- Carries the drive battery under the tail of a small outdoor loader, and closes the bay from below.
- Datum: centre line of the machine, and the line of two M3 screws from which the tray hangs. These are 18 mm either side of centre, in the underside of a block that reaches 5 mm ahead of and behind them.
- Battery: 68 x 35 x 19 mm, 98 g, its centre 42 mm behind the screws and 10 mm right of centre. A 12 mm hook-and-loop band must hold it.
- A fuse holder (28 x 14 mm) and a plug (20 x 10 mm) lie to its left, 28 and 65 mm behind the screws. Both are taped down and weigh 11 g together.
- The frame's side plates stand 66 mm apart inside, 70 mm outside.
- Jolts of 10 g; stones from below.
- Quantity: 5 a year.

A flat sheet is enough, because the band holds the battery and tape holds the rest. I cut it by laser from 2 mm aluminium sheet and anodise it.

The tray is 83 mm long, so it covers the battery and plug to the rear. At 69 mm wide it reaches under both side plates. Two 3.4 mm holes take the screws.

Two slots, 14 x 3 mm, lie right beside the battery's long sides, so the band pulls straight down round it.

The tray is a cantilever. At 10 g, battery, fuse, plug and the tray's own 30 g weigh 13.7 N, about 40 mm behind the screws. That is 550 N mm on the 62 mm of width left beside their holes, or 13 MPa, so it needs no folded edges.

CAD program (build123d, mm):

```python
"""Battery tray.

x runs forward from midway between the loader's axles, so the two screws lie at x = -144; y runs to the left from the centre line, and z up from the tray's underside.
"""

from math import radians, sin, tan
from build123d import *

AXLE_X = 116
TRUNNION_OFFSET = 28
TRAY_T = 2
TRUNNION_X = [-AXLE_X + TRUNNION_OFFSET, -AXLE_X - TRUNNION_OFFSET]
TRAY_SCREW_Y = 18
PACK_AT = (-186, -10)
PACK_SIZE = (68, 35, 19)
ADD = Mode.ADD
CUT = Mode.SUBTRACT
UP = (0, 0, 1)
SIDES = (1, -1)


def outline(*corners):
    """A face through corners (u, v), or (u, v, radius) where the corner is rounded."""
    points, ends, edges = [Vector(*c[:2]) for c in corners], [], []
    for k, corner in enumerate(corners):
        here = points[k]
        back, on = (points[k - 1] - here).normalized(), (points[(k + 1) % len(points)] - here).normalized()
        radius, half = corner[2] if len(corner) > 2 else 0, radians(back.get_angle(on)) / 2
        run = radius / tan(half)
        ends.append((here + back * run, here + (back + on).normalized() * (radius / sin(half) - radius) if radius else None, here + on * run))
    for k, (start, middle, end) in enumerate(ends):
        if middle is not None:
            edges.append(Edge.make_three_point_arc(start, middle, end))
        if (ends[(k + 1) % len(ends)][0] - end).length > 1e-6:
            edges.append(Edge.make_line(end, ends[(k + 1) % len(ends)][0]))
    return Face(Wire(edges))


def rect(u0, u1, v0, v1, radius=0):
    return outline((u0, v0, radius), (u1, v0, radius), (u1, v1, radius), (u0, v1, radius))


def discs(centres, d):
    return [Face(Wire.make_circle(d / 2, Plane((u, v, 0)))) for u, v in centres]


def pad(plane, way, sketch, start, end, mode):
    for_each = sketch if isinstance(sketch, list) else [sketch]
    extrude([Location(Vector(way) * start) * (plane * face) for face in for_each], amount=end - start, dir=way, mode=mode)


def plan(sketch, z0, z1, mode=ADD):
    """Extrudes a sketch drawn in (x, y)."""
    pad(Plane.XY, UP, sketch, z0, z1, mode)


def flat_plate(sketch, thickness, holes=()):
    """A plate on z = 0, with holes given as lists of sketches."""
    with BuildPart() as part:
        plan(sketch, 0, thickness)
        for hole in holes:
            plan(hole, 0, thickness, CUT)
    return part.part


x, y = PACK_AT
slots = [rect(x - 7, x + 7, *sorted((y + s * PACK_SIZE[1] / 2, y + s * (PACK_SIZE[1] / 2 + 3))), 1) for s in SIDES]

result = flat_plate(rect(-222, TRUNNION_X[1] + 5, -34.5, 34.5, 4), TRAY_T, [slots, discs([(TRUNNION_X[1], s * TRAY_SCREW_Y) for s in SIDES], 3.4)])
```
